This plate joins a tow vehicle's steered drive unit to its frame. Datum: steering axis; x sideways, y rearward.

Frame ledges support it from |y| 180 to 230, M10 at (±110, ±202). Underneath it locates a bearing ring: spigot 115, bored 95, twelve M8 on 139, first at 15°. A ring gear turns below. Two units on top drive and read it, each centred 165 from the axis: a reducer at 54° (pilot 40, four M5 on 52, at 45°) and an encoder at 126° (pilot 36, three M4 on 48, first at 0°).

Also: stop posts, M10 at (±160.8, 44.9); switches, M12 at (±166, 17.8); gear guard, M5 at (±158, ±100); grease nipples, M6 at (0, -69.5) and (0, 137.5). Cables rise through the middle.

The wheel pushes up with 1,900 N and drives with 1,080 N at the floor, 372 below the underside. Thirty a year, indoors.

Gear mesh depends on three centres: the bearing's and the two units'. Putting them in one flat plate lets all three pilots be finished in a single set-up. The outline and the holes from 9 mm up are laser cut from 12 mm S235. The two units' screw holes, 5.5 and 4.5, and the tapped holes are too small for the laser in this thickness, so they are drilled in the pilots' set-up. The plate is then zinc plated.

The laser opens the pilots only to 113, 38 and 34. Cut to their full 115, 40 and 36, they would leave nothing to bore, and the laser would set the gear centres. The holes that are to be drilled are left out of the blank: cut at their full 5 and 6, the tapped ones would have no metal for the threads. These are drilled 4.2 and 5, then tapped M5 and M6; the finished plate shows them at the threads' full diameter.

The two ledges share the 1,900 N. Driving adds 1,080 x 372 / 404 = 990 N to one of them, so one row of screws carries about 1,950 N. At the bearing's screws, 135 mm inward, that is 263 N m, or some 31 MPa. Strength would allow less than 12 mm, but the thickness keeps the bearing flat and gives depth to the tapped holes for guard and nipples.

The plate is 370 wide in the middle to take in the switches and stops, and tapers to 270 at both ends. The spigot sits in the 115 bore, and its own 95 bore stays open for the cables. All three pilots have a 0.5 chamfer at the top face.

The part in CadQuery (millimetres):

```python
"""Steering plate."""

import math
import cadquery as cq

SIDES = (1, -1)
CLEAR = {3: 3.4, 4: 4.5, 5: 5.5, 6: 6.6, 8: 9, 10: 11, 12: 13.5}  # ISO 273 medium
LEAD = 0.5  # chamfer on the pilots
BORE_STOCK = 2  # that the laser leaves on the pilots' diameters


def ring_of(at, diameter, count, start=0):
    ring = [polar(diameter / 2, start + 360 * k / count) for k in range(count)]
    return [(at[0] + x, at[1] + y) for x, y in ring]


def pm(size):
    return (size, -size)


def polar(radius, degrees):
    return radius * math.cos(math.radians(degrees)), radius * math.sin(math.radians(degrees))


ANGLE_BACK = 230
MODULE = 2.5
STEER_REDUCER = dict(pilot=40, circle=52)
RING_TEETH, STEER_TEETH = 110, 22
LIMIT_ANGLE = 92
STOP_ANGLE = 97
STEER_CENTRES, STEER_BEARING_ANGLE = MODULE * (RING_TEETH + STEER_TEETH) / 2, 54
SLEW = (115, 240, 28)
SLEW_CIRCLES = (139, 217)
SLEW_HOLES = 12
PLATE_T, PLATE_HALF, PLATE_END, PLATE_WAIST = 12, 185, 135, 110
PLATE_HOLES = [(x, y) for x in pm(110) for y in pm(202)]
STEER_AT, ENCODER_AT = polar(STEER_CENTRES, STEER_BEARING_ANGLE), polar(STEER_CENTRES, 180 - STEER_BEARING_ANGLE)
ENCODER_PILOT = (36, 10)
ENCODER_CIRCLE = 48
PLATE_PILOTS = [((0, 0), SLEW[0]), (STEER_AT, STEER_REDUCER["pilot"]), (ENCODER_AT, ENCODER_PILOT[0])]
STOP_R = 167
STOP_D = 26
STOP_LUG = (24, 48, 180)
STOP_AT, LIMIT_AT = (
    [polar(STOP_R, -90 + s * (angle + math.degrees(math.asin((STOP_LUG[0] + d) / 2 / STOP_R)))) for s in SIDES]
    for angle, d in ((STOP_ANGLE, STOP_D), (LIMIT_ANGLE, 0))
)
LIMIT_THREAD = 12
PAN_HALF = 146
PAN_TAB_Y = 100
PAN_HOLES = [(x, y) for x in pm(PAN_HALF + 12) for y in pm(PAN_TAB_Y)]
GREASE_AT = [(0, -SLEW_CIRCLES[0] / 2), (0, MODULE * RING_TEETH / 2)]


def mirrored(corners):
    return [(-x, y) for x, y in corners]


def symmetric(corners):
    return [*corners, *mirrored(corners)[::-1]]


def steering_plate_blank():
    """As the laser cuts it, without the drilled and tapped holes. Its top face is z = 0."""
    half = [(PLATE_END, -ANGLE_BACK), (PLATE_HALF, -PLATE_WAIST), (PLATE_HALF, PLATE_WAIST), (PLATE_END, ANGLE_BACK)]
    plate = cq.Workplane("XY").polyline(symmetric(half)).close().extrude(-PLATE_T).edges("|Z").fillet(10)
    for at, d in PLATE_PILOTS:
        plate = plate.pushPoints([at]).hole(d - BORE_STOCK)
    return (
        plate.pushPoints(ring_of((0, 0), SLEW_CIRCLES[0], SLEW_HOLES, 180 / SLEW_HOLES))
        .hole(CLEAR[8])
        .pushPoints(LIMIT_AT)
        .hole(LIMIT_THREAD + 0.5)
        .pushPoints(PLATE_HOLES + STOP_AT)
        .hole(CLEAR[10])
    )


plate = steering_plate_blank()
for at, d in PLATE_PILOTS:
    plate = plate.pushPoints([at]).cskHole(d, d + 2 * LEAD, 90)

# drilled in the pilots' set-up
plate = (
    plate.pushPoints(ring_of(STEER_AT, STEER_REDUCER["circle"], 4, 45))
    .hole(CLEAR[5])
    .pushPoints(ring_of(ENCODER_AT, ENCODER_CIRCLE, 3))
    .hole(CLEAR[4])
    .pushPoints(PAN_HOLES)
    .hole(5)  # tapped M5: drill 4.2
    .pushPoints(GREASE_AT)
    .hole(6)  # tapped M6: drill 5
)

result = plate
```
